One of two side plates that form the frame of a powered prosthetic hand. Datum: wrist axis at the forearm's end; x to the finger tips, y to the thumb, z inward from the hand base's mating face.

- Base: M3 screws at (6.2, ±13.5), 2 mm dowels at (4.8, ±8.3). Nothing may stand out under the glove there.
- Gearmotor: 19 mm body through (18, -2), loose by 0.3 mm; M2 screws at (10.3, 10.3) and (25.7, -14.3).
- Countershaft bush, 4.5 mm outside: (33.5, -2).
- Finger pivot, 4 mm, held tight: (50.6, -18.5).
- Thumb pivot, 4 mm, slipped in last: (49, 21), where the plate's inner face must stand at z 13.7.
- M3 stop post: (34.6, -8.5). Guard screws, 2.2 mm: (34.1, -21.7), (40.1, -21.7).
- The gearmotor's two wires pass inward through the wrist edge at (4, 0).
- Tool hole, 1.5 mm: (27.4, 8.1), in line with the teeth of the countershaft's gear.
- The bush and pivot bores must lie in a 0.03 mm zone.
- The thumb loads its pivot here with up to 170 N, along the plate.
- 200 a year.

The thumb's pivot must stand 13.7 mm inside the rest of the plate. Milled from solid, that would waste most of a thick block. A 2.5 mm sheet, laser-cut and cranked by two 55° bends, gets there cheaply. 5052-H32 takes the 2.5 mm inside radius; 6061-T6 would be likely to crack.

Bending moves the ear, so the laser leaves the precise bores out. They are drilled, bored to place and reamed after bending, in one set-up; a reamer alone would follow the hole that it finds. The finger pivot is a press fit. The thumb's hole is 4.05 mm, so that its pin slips in.

The thumb's load pries at the ear's root. The ear is therefore 22 mm wide through the crank, narrows to 15 mm across the pivot and a tip of 6 mm radius, and meets the finger side in a 5 mm radius.

One dowel hole is round and the other a slot that points at it, so the second only sets the angle. The M3 holes are countersunk flush. The motor's window is 19.3 mm, and its two screw holes are tapped M2 in the sheet.

The part in CadQuery (millimetres):

```python
"""Far palm plate. z = 0 is its outer face; the brief's z 0, the mating face, lies at z = 2.5 here."""

import math
import cadquery as cq


def polar(r, angle, about=(0, 0)):
    return (about[0] + r * math.cos(math.radians(angle)), about[1] + r * math.sin(math.radians(angle)))


PRESS = 0.02  # a dowel's hole is reamed so much under size, or over it where the dowel slips in
CLEAR = {2: 2.4, 3: 3.4}
SINK = {2: 4.4, 3: 6.3}
DOWEL_D = 2
PLATE_T = 2.5
PLATE_BEND_R = 2.5
FAR_SCREWS = [(6.2, -13.5), (6.2, 13.5)]
FAR_DOWELS, DOWEL_SLOT_L = [(4.8, -8.3), (4.8, 8.3)], 2.4  # the first places the far plate; the second lies in a slot, and only clocks it
FIRST_MODULE, PINION_TEETH, GEAR_TEETH = 0.5, 16, 46
SECOND_MODULE = 0.7
COUNTER_TEETH = 13
SECTOR_TEETH = 55
DRIVE_AT = (18, -2)
COUNTER_AT = polar(FIRST_MODULE * (PINION_TEETH + GEAR_TEETH) / 2, 0, DRIVE_AT)
FINGER_BEARING = -44  # from the countershaft
FINGER_AT = polar(SECOND_MODULE * (COUNTER_TEETH + SECTOR_TEETH) / 2, FINGER_BEARING, COUNTER_AT)
THUMB_AT = (49, 21)
FAR_CRANK = (42, 6, -19, (4, 6), (8.5, 5), 55, 13.7)  # each grip pries the deep ear's fork open, so its inner side is wide and well rounded
EAR_KNEE = -4.5  # past the crank, a wider ear narrows to its eye
PIVOT_D = 4
PIVOT_PLAY = 0.05
FAR_EDGE = [(53, -13.5, 3), (58.5, -19, 5), (52, -25.4, 5), (30, -25.4, 3), (24, -18.5, 8), (2.2, -18.5, 1), (2.2, -3, 0.5), (5.5, -3, 1), (5.5, 3, 1), (2.2, 3, 0.5), (2.2, 18, 1)]
FAR_TOOL_HOLE = (27.4, 8.1, 1.5)
DRIVE_D = 19
DRIVE_SCREWS, DRIVE_FLOAT = [polar(14.5, a) for a in (122, 302)], 0.3  # the motor is loose in the far plate until it is screwed down, so its shaft finds its bush in the other side plate
BUSH_D = 4.5
GRIP_STOP_R = 6.6
GRIP_STOP_ANGLE = -80
GRIP_STOP_AT = polar(GRIP_STOP_R, GRIP_STOP_ANGLE, COUNTER_AT)
GUARD_SCREWS = [(-16.5, -3.2), (-10.5, -3.2)]


def outline(points, plane="XY"):
    """A closed outline through (x, y) or (x, y, corner radius)."""
    spots, ends = [cq.Vector(p[0], p[1], 0) for p in points], []
    for k, p in enumerate(points):
        here, r = spots[k], p[2] if len(p) > 2 else 0
        back, on = (spots[k - 1] - here).normalized(), (spots[(k + 1) % len(spots)] - here).normalized()
        half = back.getAngle(on) / 2
        ends.append((here + back * (r / math.tan(half)), here + (back + on).normalized() * (r / math.sin(half) - r), here + on * (r / math.tan(half))) if r else (here,))
    wire = cq.Workplane(plane).moveTo(ends[-1][-1].x, ends[-1][-1].y)
    for before, corner in zip([ends[-1], *ends], ends):
        if (corner[0] - before[-1]).Length > 1e-6:
            wire = wire.lineTo(corner[0].x, corner[0].y)
        if len(corner) > 1:
            wire = wire.threePointArc((corner[1].x, corner[1].y), (corner[2].x, corner[2].y))
    return wire.close()


def ear_place(crank):
    return cq.Location(cq.Vector(*THUMB_AT, 0), cq.Vector(0, 0, 1), crank[0])


def ear_side(half, flare):
    """One side of a thumb ear, from its knee to its tip."""
    wide = half + flare
    tip = half * math.tan((math.atan2(wide, EAR_KNEE) - math.acos(half / math.hypot(wide, EAR_KNEE))) / 2)
    return [(EAR_KNEE, wide, 2), (half, tip, half)]


def ear_corners(crank):
    """A thumb ear about its pivot."""
    half, start, (outer, inner), (fork_back, fork_r) = crank[1:5]
    inner_side = [(u, -v, r) for u, v, r in ear_side(half, inner)[::-1]]
    return [(start - 1.5, half + outer, 1), *ear_side(half, outer), *inner_side, (start - fork_back, -half - inner, fork_r)]


def palm_outline(edge, crank):
    """A palm plate seen along the pivots."""
    place = ear_place(crank)
    ear = [(*(place * cq.Location(cq.Vector(u, v, 0))).toTuple()[0][:2], r) for u, v, r in ear_corners(crank)]
    return outline([*edge, *ear])


def crank_line(crank, t):
    """A thumb ear seen from the side, t above its middle."""
    _, half, start, *_, angle, offset = crank
    a, mid, r = math.radians(angle), PLATE_T / 2, PLATE_BEND_R + PLATE_T / 2
    straight = (offset - 2 * r * (1 - math.cos(a))) / math.sin(a)
    reach = 2 * r * math.sin(a) + straight * math.cos(a)
    slant = math.tan(a / 2)
    return [(start - 0.5, mid + t), (start + (r - t) * slant, mid + t, r - t), (start + reach - (r + t) * slant, mid + t + offset, r + t), (2 * half, mid + t + offset)]


def palm_plate(edge, crank, screws, holes):
    """The flat part lies from z = 0 to its thickness, with the countersinks in its face at z = 0."""
    half, start, flares = crank[1:4]
    place = ear_place(crank)
    ear = (
        outline(crank_line(crank, -PLATE_T / 2) + crank_line(crank, PLATE_T / 2)[::-1], "XZ")
        .extrude(half + max(flares), both=True)
        .intersect(outline(ear_corners(crank)).extrude(20, both=True))
    )
    ear_room = (
        cq.Workplane("XY")
        .box(2 * half - start + 0.5, 2 * half + sum(flares) + 1, PLATE_T, centered=False)
        .translate((start - 0.5, -half - flares[1] - 0.5, 0))
    )
    plate = (
        palm_outline(edge, crank)
        .extrude(PLATE_T)
        .cut(cq.Workplane(obj=ear_room.val().moved(place)))
        .union(cq.Workplane(obj=ear.val().moved(place)))
    )
    for x, y, d in holes:
        plate = plate.cut(cq.Workplane("XY").moveTo(x, y).circle(d / 2).extrude(20))
    # YX looks out of the face at z = 0, with its x along y
    return (
        plate.copyWorkplane(cq.Workplane("YX"))
        .pushPoints([(y, x) for x, y in screws])
        .cskHole(CLEAR[3], SINK[3], 90)
    )


FLANGE_SCREWS = [(DRIVE_AT[0] + x, DRIVE_AT[1] + y) for x, y in DRIVE_SCREWS]
GUARD_HOLES = [(FINGER_AT[0] + x, FINGER_AT[1] + y) for x, y in GUARD_SCREWS]
FAR_HOLES = [(*COUNTER_AT, BUSH_D), (*FINGER_AT, PIVOT_D - PRESS), (*THUMB_AT, PIVOT_D + PIVOT_PLAY), (*FAR_DOWELS[0], DOWEL_D + PRESS)]
FAR_DRILLED, FAR_WINDOW = [FAR_TOOL_HOLE, *((x, y, CLEAR[2]) for x, y in GUARD_HOLES)], (*DRIVE_AT, DRIVE_D + DRIVE_FLOAT)

# It points at the first dowel.
dowel_slot = (
    cq.Workplane("XY")
    .moveTo(*FAR_DOWELS[1])
    .slot2D(DOWEL_SLOT_L, DOWEL_D + PRESS, 90)
    .extrude(PLATE_T)
)

plate = palm_plate(FAR_EDGE, FAR_CRANK, [*FAR_SCREWS, GRIP_STOP_AT], [*FAR_HOLES, *FAR_DRILLED, FAR_WINDOW, *((x, y, 2) for x, y in FLANGE_SCREWS)])

result = plate.cut(dowel_slot)
```
